- Carries the electronics of a small indoor robot above its battery, and ties the two chassis walls together.
- Datum: centre of the shelf's top face, y rearward, z up, mm.
- Walls: inner faces at x ±100, M4 screws from outside at y −167, −85, 40 and 167, z −14.
- Power board: M3 at (±60, 80 and 160). Control board: M3 at (±50, −35 and 25). Computer: M2.5 at (−64 and −6, −118.5 and −69.5). All stand clear of the metal.
- Camera bracket: M4 at (±9, −139). The camera, 30 wide, dips to z −2 at y −173.
- Battery below: 130 wide, top at z −5, held down by a 2.5 mm felt pad.
- Cable bundles run lengthwise near both sides.
- Load: under 1 kg. Dry indoor air.
- 300 a year.

A flat plate between the walls would need separate angles to hold it. Here one 2 mm sheet of 5052 is cut by laser and folded down at both sides. The lips are 22 mm deep, lie against the walls and hold the pressed-in nuts for the eight side screws. They also keep the plate stiff along its 352 mm length, so 2 mm is plenty for under 1 kg.

Down is the only way the lips can go without standing beside the boards, and the battery is narrow enough to fit between them. The underside lies 3 mm above the pack, which leaves the felt pad 0.5 mm of play, so the pack can still slide out.

Boards sit on pressed-in standoffs, which need only round holes. A notch 50 mm wide and 22 mm deep at the front edge clears the dipping camera. Six pairs of slots along the sides take cable ties, so the bundles need no clips.

The part in CadQuery (millimetres):

```python
"""Shelf. Its top face lies at z = 150 here: the brief's z = 0. x and y are the brief's."""

import cadquery as cq

SIDES = (-1, 1)
CORNERS = [(a, b) for a in SIDES for b in SIDES]
CLINCH = {4: (5.4, 7.9, 2), 5: (6.4, 8.7, 2), 6: (8.7, 11, 4)}  # shank, body, height
STANDOFF_D = {2.5: 4.2, 3: 4.2, 4: 7.1}
SHEET = 2
WALL_X = 100
SHELF_TOP, SHELF_HALF, SHELF_LIP_Z, SHELF_NOTCH = 150, 176, 128, (50, 22)
SHELF_SCREWS = [(y, 136) for y in (-167, -85, 40, 167)]
CAMERA_FOOT_Y, CAMERA_FOOT_X = -139, 9
TIE_SLOT, TIE_BRIDGE = (6, 2.5), 7  # a pair of slots for a cable tie
SHELF_TIES = [(a * 84, y) for a in SIDES for y in (-92, -10, 70)]
POWER_BOARD, POWER_Y = (130, 90), 120
CONTROL_BOARD, CONTROL_Y = (110, 70), -5
BOARD_MARGIN = 5
COMPUTER_AT = (-25, -94)
COMPUTER_HOLES = [(x, b * 24.5) for x in (-39, 19) for b in SIDES]


def board_holes(size):
    return [(a * (size[0] / 2 - BOARD_MARGIN), b * (size[1] / 2 - BOARD_MARGIN)) for a, b in CORNERS]


def rounded_block(width, top, radius):
    """A block from the lips' lower edge up to top, its long upper edges rounded."""
    return (
        cq.Workplane("XY", origin=(0, 0, SHELF_LIP_Z))
        .box(width, 2 * SHELF_HALF, top - SHELF_LIP_Z, centered=(True, True, False))
        .edges("|Y and >Z")
        .fillet(radius)
    )


BOARD_POSTS = [(x, y + middle) for size, middle in ((POWER_BOARD, POWER_Y), (CONTROL_BOARD, CONTROL_Y)) for x, y in board_holes(size)]
COMPUTER_POSTS = [(COMPUTER_AT[0] + x, COMPUTER_AT[1] + y) for x, y in COMPUTER_HOLES]

# the bent sheet, with rounded lip corners
shelf = (
    rounded_block(2 * WALL_X, SHELF_TOP, 2 * SHEET)
    .cut(rounded_block(2 * (WALL_X - SHEET), SHELF_TOP - SHEET, SHEET))
    .edges("|X and <Z")
    .fillet(3)
)

# openings in the top
top = cq.Workplane("XY", origin=(0, 0, SHELF_TOP))
posts = top.pushPoints(BOARD_POSTS + COMPUTER_POSTS).circle(STANDOFF_D[3] / 2).extrude(-SHEET)
camera_feet = (
    top.pushPoints([(a * CAMERA_FOOT_X, CAMERA_FOOT_Y) for a in SIDES])
    .circle(CLINCH[4][0] / 2)
    .extrude(-SHEET)
)
notch = (
    top.center(0, -SHELF_HALF)
    .rect(SHELF_NOTCH[0], 2 * SHELF_NOTCH[1])
    .extrude(-SHEET)
    .edges("|Z")
    .fillet(5)
)
ties = (
    top.pushPoints([(x + a * TIE_BRIDGE / 2, y) for x, y in SHELF_TIES for a in SIDES])
    .slot2D(*TIE_SLOT, angle=90)
    .extrude(-SHEET)
)

# screw holes through both lips
screws = (
    cq.Workplane("YZ")
    .pushPoints(SHELF_SCREWS)
    .circle(CLINCH[4][0] / 2)
    .extrude(WALL_X + SHEET, both=True)
)

result = shelf.cut(posts).cut(camera_feet).cut(notch).cut(ties).cut(screws)
```
